- The input shaft of a robot's joint drive: it joins the motor's rotor to the reducer's wave generator.
- Up to 5,500 rpm, reversing; about 3 N m at peak.
- Measure from the wave generator's rear face, forward positive.
- Wave generator: 0 to 7.2 mm, bore 12 mm with a flat 5 mm from the axis. It must not creep forward.
- Two ball bearings, 15 mm bore and 5 mm wide, at -6.3 to -1.3 and at -18.3 to -13.3.
- Rotor carrier: 12 mm bore, from -19.3 to -26.8.
- A 5 mm tube runs through on the axis and turns separately, with the output.
- Other parts begin at +10.7 and at -27.3.
- Runs enclosed, -10 to 35 °C. Yearly need: 36.

The tube decides the inside: a 7 mm bore leaves 1 mm all round it. The neighbours' bores decide most of the outside, so what remains is how each seat holds and how everything gets on.

The wave generator is driven by a flat, which leaves a 1.5 mm wall. Counting only the 10 mm circle inside that flat, 3 N m gives 3,000 × 5/746 = 20 MPa, so strength is no concern in 42CrMo4. A groove for a 12 mm circlip stops the generator from moving forward.

A 17 mm collar between the bearings locates both inner rings. The journals measure 15.006 mm for a light press. The carrier's seat is 12.04 mm for a firm one, and is still small enough for the rear bearing to pass over. Both journals are turned in one chucking, so that they run true to each other; the flat is milled afterwards.

The model, in OpenSCAD:

```openscad
// Main shaft. Hollow, for the lead tube; a flat drives the wave generator.
//
// The wave generator's rear face lies at z = -44.2, and +z is forward.

$fn = 96;
eps = 0.01;

LEAD = 0.4;  // lead-in chamfers
WAVE_TOP = -37;
WAVE_FOOT = -44.2;
WAVE_BORE = 6;
WAVE_FLAT = 5;
JOURNAL_R = 7.5;
BALL_W = 5;
FRONT_BALL_Z = -50.5;
REAR_BALL_Z = -62.5;
ROTOR_FOOT = -71.5;
CARRIER_BORE = 6;
CARRIER_TOP = -63.5;
JOURNAL_FIT_R = JOURNAL_R + 0.003;    // k5
CARRIER_FIT_R = CARRIER_BORE + 0.02;  // a press fit

// The point at a distance from corner a towards corner b.
function along(a, b, distance) =
    let (from = [a[0], a[1]], way = [b[0], b[1]] - from)
    from + way * distance / norm(way);

// Corners [r, z]; a third number chamfers that corner.
function chamfered(outline) =
    let (n = len(outline))
    [for (k = [0 : n - 1])
        let (p = outline[k])
        each len(p) == 3
            ? [along(p, outline[(k + n - 1) % n], p[2]),
               along(p, outline[(k + 1) % n], p[2])]
            : [p]];

SHAFT_TOP = WAVE_TOP + 2.8;
SHAFT_BORE = 3.5;
CLIP_R = 5.75;  // DIN 471 groove for a 12 shaft
CLIP_GROOVE = 1.1;
MAIN_SHAFT = [
    [SHAFT_BORE, SHAFT_TOP],
    [WAVE_BORE, SHAFT_TOP, LEAD],
    [WAVE_BORE, WAVE_TOP + CLIP_GROOVE],
    [CLIP_R, WAVE_TOP + CLIP_GROOVE],
    [CLIP_R, WAVE_TOP],
    [WAVE_BORE, WAVE_TOP],
    [WAVE_BORE, WAVE_FOOT],
    [JOURNAL_FIT_R, WAVE_FOOT, LEAD],
    [JOURNAL_FIT_R, FRONT_BALL_Z],
    [JOURNAL_R + 1, FRONT_BALL_Z],
    [JOURNAL_R + 1, REAR_BALL_Z + BALL_W],
    [JOURNAL_FIT_R, REAR_BALL_Z + BALL_W],
    [JOURNAL_FIT_R, CARRIER_TOP, LEAD],
    [CARRIER_FIT_R, CARRIER_TOP],
    [CARRIER_FIT_R, ROTOR_FOOT + 0.5, LEAD],
    [SHAFT_BORE, ROTOR_FOOT + 0.5]
];

module shaft() {
    difference() {
        rotate_extrude() polygon(chamfered(MAIN_SHAFT));
        translate([WAVE_FLAT, -WAVE_BORE, WAVE_FOOT])
            cube([JOURNAL_R - WAVE_FLAT, 2 * WAVE_BORE, SHAFT_TOP - WAVE_FOOT + eps]);
    }
}

shaft();
```
